- Spreads the light of one status LED, so that staff see it from the front, from above and from the right of a medical touchscreen.
- Mates with the screen's plastic bezel: 364 x 268 mm at its rear rim, corners of 16 mm radius, 20 mm deep, sides drafted 3 degrees, front edge rounded 5 mm.
- Datum: centre of the bezel's front face, x right, y up.
- The LED is 5 mm across, at x 171, y 123. Its tip lies 0.2 mm below the face.
- The screen's window, with its bevel, reaches x 149.5 and y 103.5 and must stay clear.
- Nothing may catch a wiping cloth; disinfectant daily.
- No load. 150 a year.

To be seen from three sides the lens has to wrap the bezel's top right corner, where draft, corner radius and rounded edge meet. A print follows that surface without a mould, which 150 small pieces a year wouldn't repay. Translucent resin spreads the point of light.

The lens is a 1.2 mm shell offset 0.2 mm from the bezel; that gap is for the glue, and no screw or clip is needed. It reaches 8 mm back from the bezel's face down the sides.

Seen from the front it is an L: one leg along the top from x 122, above y 118, and one down the side from y 106, outside x 165. Both stay clear of the window, and the LED sits under the corner where they join. In that view the ends are rounded 3 mm and the inner corner 5 mm. As drawn a cloth still catches: the lens stands 1.4 mm proud of the bezel with a square edge all round, and the two rear corners, one on the top and one on the right side, are sharp. Before it is made, the outer edge needs a 1 mm round all the way and those two corners 3 mm; the glue must fill the gap out to the rim.

The model, in FreeCAD:

```python
"""Lamp lens. z = 0 is the bezel's rear rim, 20 mm behind the brief's datum; x and y are the same."""

import math

import FreeCAD as App
import Part
from FreeCAD import Vector

SCREEN_W = 364
SCREEN_H = 268
SCREEN_CORNER = 16
BEZEL_T = 20
BEZEL_EDGE = 5
SCREEN_DRAFT = 3
LENS_FROM, LENS_INNER, LENS_T, LENS_GLUE, LENS_DEPTH = (122, 106), (165, 118), 1.2, 0.2, 8  # the lamp's lens wraps the top right corner


def rounded_rectangle(x, y, z, width, height, radius):
    """A wire with its low corner at x, y."""
    x2, y2 = x + width, y + height
    up = Vector(0, 0, 1)
    return Part.Wire([
        Part.makeLine(Vector(x + radius, y, z), Vector(x2 - radius, y, z)),
        Part.makeCircle(radius, Vector(x2 - radius, y + radius, z), up, 270, 360),
        Part.makeLine(Vector(x2, y + radius, z), Vector(x2, y2 - radius, z)),
        Part.makeCircle(radius, Vector(x2 - radius, y2 - radius, z), up, 0, 90),
        Part.makeLine(Vector(x2 - radius, y2, z), Vector(x + radius, y2, z)),
        Part.makeCircle(radius, Vector(x + radius, y2 - radius, z), up, 90, 180),
        Part.makeLine(Vector(x, y2 - radius, z), Vector(x, y + radius, z)),
        Part.makeCircle(radius, Vector(x + radius, y + radius, z), up, 180, 270),
    ])


def dish(width, height, corner, depth, draft, edge):
    """A drafted body on z = 0 with its far edge rounded."""
    inset = depth * math.tan(math.radians(draft))
    outline = rounded_rectangle(-width / 2, -height / 2, 0, width, height, corner)
    far = rounded_rectangle(inset - width / 2, inset - height / 2, depth,
                            width - 2 * inset, height - 2 * inset, corner - inset)
    body = Part.makeLoft([outline, far], True, True)
    return body.makeFillet(edge, [e for e in body.Edges if e.BoundBox.ZMin > depth - 0.01])


def screen_form(depth, edge, wall=0):
    return dish(SCREEN_W - 2 * wall, SCREEN_H - 2 * wall, SCREEN_CORNER - wall,
                depth - wall, SCREEN_DRAFT, edge - wall)


lens = screen_form(BEZEL_T, BEZEL_EDGE, -LENS_GLUE - LENS_T)
lens = lens.cut(screen_form(BEZEL_T, BEZEL_EDGE, -LENS_GLUE))

patch_z = BEZEL_T - LENS_DEPTH
blocks = []
for x, y in ((LENS_FROM[0], LENS_INNER[1]), (LENS_INNER[0], LENS_FROM[1])):
    outline = rounded_rectangle(x, y, patch_z, SCREEN_W / 2, SCREEN_H / 2, 3)
    blocks.append(Part.Face(outline).extrude(Vector(0, 0, BEZEL_T)))
patch = blocks[0].fuse(blocks[1]).removeSplitter()
inner = Vector(*LENS_INNER, patch_z + BEZEL_T / 2)
patch = patch.makeFillet(5, [e for e in patch.Edges if e.CenterOfMass.distanceToPoint(inner) < 0.01])

result = lens.common(patch).removeSplitter()
Part.show(result)
```
